Design the lid of a cup-shaped drive head; it carries the drive motor and the flange that holds the hub's upper bearing, which a flask loads sideways with 90 N. With x and y from the hub's axis and heights from the cup's rim, the rim's corners are (-45, -74), (60, -74), (38, 45) and (-45, 45) mm, its M3 threads (-40, -69), (54, -69), (33.8, 40) and (-40, 40), and its 3 mm dowels, 4 mm proud, (-41, 22) and (45, -15). The flange has an 80 mm collar from 0 to 4 mm, a 62.96 mm barrel above, M3 threads on both axes at 36.5 mm radius and a weep hole from 10.4 mm up; the 42 mm motor faces up at -20 mm, centred on (27.3, -43.7), with four M3 threads on a 34 mm circle, one toward the hub, and needs 0.5 mm of belt adjustment; yearly volume is 4,000.

Both bearings must stay in line although one sits in the cup and the other hangs from this lid. The flange's barrel therefore fits a machined 63 mm bore, and two 3.03 mm holes, 94 mm apart, locate the lid on the dowels. The dowels share the 90 N.

Aluminium A380 is die-cast as an 8 mm high shell with 3 mm walls, low enough to leave the weep hole open. The bore and the collar's seat are cast with stock and machined, and the lid is powder coated. Above the collar 4 mm of metal remains for the countersunk flange screws, and the corners are solid for the lid screws.

Three posts reach down to the motor, 25 mm from screw seat to motor face. A fourth, on the hub's side, would run into the 80 mm collar. Their 4 mm holes let the M3 screws shift 0.5 mm each way to set the belt.

The model, in CadQuery:

```python
"""Head lid. The cup's rim lies at z = -20, the hub's axis at x = y = 0."""

from math import cos, radians, sin, tan
import cadquery as cq

WALL = 3
DOWEL_PLAY = 0.03  # dowels are tight in one piece and slip into the other
PAD_FACE = 118
PLATE_T = 8
DUCT_Y = 200
HEAD_BACK = PAD_FACE + PLATE_T - DUCT_Y
HEAD_PLAN = [(-45, HEAD_BACK), (60, HEAD_BACK), (38, 45), (-45, 45)]
LID_TOP = -12
HEAD_SEAM = -20
LID_SCREWS = [(-40, HEAD_BACK + 5), (54, HEAD_BACK + 5), (33.8, 40), (-40, 40)]
LID_DOWELS, LID_DOWEL = [(-41, 22), (45, -15)], (3, 8)  # keep the two bearing seats in line
BARREL_D = 63
COLLAR_D = 80
COLLAR_FACE = -16
FLANGE_SCREWS = [(36.5 * cos(radians(a)), 36.5 * sin(radians(a))) for a in range(0, 360, 90)]
BELT_CENTRES = 51.5
BELT_ANGLE = -58
MOTOR_FACE = -40
MOTOR_PCD = 34
MOTOR = (BELT_CENTRES * cos(radians(BELT_ANGLE)), BELT_CENTRES * sin(radians(BELT_ANGLE)))
MOTOR_SCREWS = [
    (
        MOTOR[0] + MOTOR_PCD / 2 * cos(radians(BELT_ANGLE + a)),
        MOTOR[1] + MOTOR_PCD / 2 * sin(radians(BELT_ANGLE + a)),
    )
    for a in (-90, 0, 90)
]


def rod(points, z0, z1, d, draft=0):
    """Upright rounds at points, d across at z0, that widen toward z1 by draft degrees."""
    spots = cq.Workplane("XY", origin=(0, 0, z0)).pushPoints(points)
    if not draft:
        return spots.circle(d / 2).extrude(z1 - z0)
    cone = cq.Solid.makeCone(d / 2, d / 2 + (z1 - z0) * tan(radians(draft)), z1 - z0)
    return spots.eachpoint(lambda loc: cone.moved(loc))


def outline(points, radius, inset=0):
    """A polygon, set in by inset, with rounded corners."""
    wire = cq.Wire.makePolygon([cq.Vector(x, y, 0) for x, y in points], close=True)
    if inset:
        wire = wire.offset2D(-inset, "intersection")[0]
    return cq.Sketch().face(wire).vertices().fillet(radius)


DOWEL_DEPTH = LID_DOWEL[1] / 2 + 1.2


def corner_bosses(z0, z1, draft):
    return (
        cq.Workplane("XY", origin=(0, 0, z0))
        .pushPoints([(x + 7 * x / abs(x), y + 7 * y / abs(y)) for x, y in LID_SCREWS])
        .placeSketch(cq.Sketch().rect(20, 20).vertices().fillet(2.9))
        .extrude(z1 - z0, taper=-draft)
    )


MOTOR_GRIP = 25


def lid_body(inset):
    return (
        cq.Workplane("XY", origin=(0, 0, HEAD_SEAM))
        .placeSketch(outline(HEAD_PLAN, 3.5, inset))
        .extrude(LID_TOP - HEAD_SEAM - inset, taper=4 if inset else 2)
        .faces(">Z")
        .edges()
        .fillet(1 if inset else 1.5)
    )


def lid_wells():
    return rod(MOTOR_SCREWS, MOTOR_FACE + MOTOR_GRIP, LID_TOP, 6.6, 4)


def lid_casting():
    cavity = (
        lid_body(WALL)
        .cut(corner_bosses(HEAD_SEAM, LID_TOP, 4))
        .cut(rod(LID_DOWELS, HEAD_SEAM, LID_TOP, 6.5, 4))
        .cut(rod([(0, 0)], COLLAR_FACE - 0.4, LID_TOP, COLLAR_D, 4))
    )
    return (
        lid_body(0)
        .cut(cavity)
        .union(rod(MOTOR_SCREWS, MOTOR_FACE, LID_TOP - 1, 7.5, 2))
        .cut(lid_wells())
    )


def dowel_holes():
    r = (LID_DOWEL[0] + DOWEL_PLAY) / 2
    drill = (
        cq.Workplane("XZ")
        .polyline([(0, 0), (r, 0), (r, DOWEL_DEPTH), (0, DOWEL_DEPTH + 0.6 * r)])
        .close()
        .revolve(360, (0, 0, 0), (0, 1, 0))
        .val()
    )
    return (
        cq.Workplane("XY", origin=(0, 0, HEAD_SEAM))
        .pushPoints(LID_DOWELS)
        .eachpoint(lambda loc: drill.moved(loc))
    )


lid = (
    lid_casting()
    .cut(rod([(0, 0)], HEAD_SEAM, LID_TOP, BARREL_D))
    .cut(rod([(0, 0)], HEAD_SEAM, COLLAR_FACE, COLLAR_D + 1))
    .cut(dowel_holes())
)
lid = (
    lid.faces(">Z")
    .workplane(origin=(0, 0, 0))
    .pushPoints(LID_SCREWS + FLANGE_SCREWS)
    .cskHole(3.4, 6.8, 90)
)
lid = lid.faces(">Z").workplane(origin=(0, 0, 0)).pushPoints(MOTOR_SCREWS).hole(4)

result = lid
```
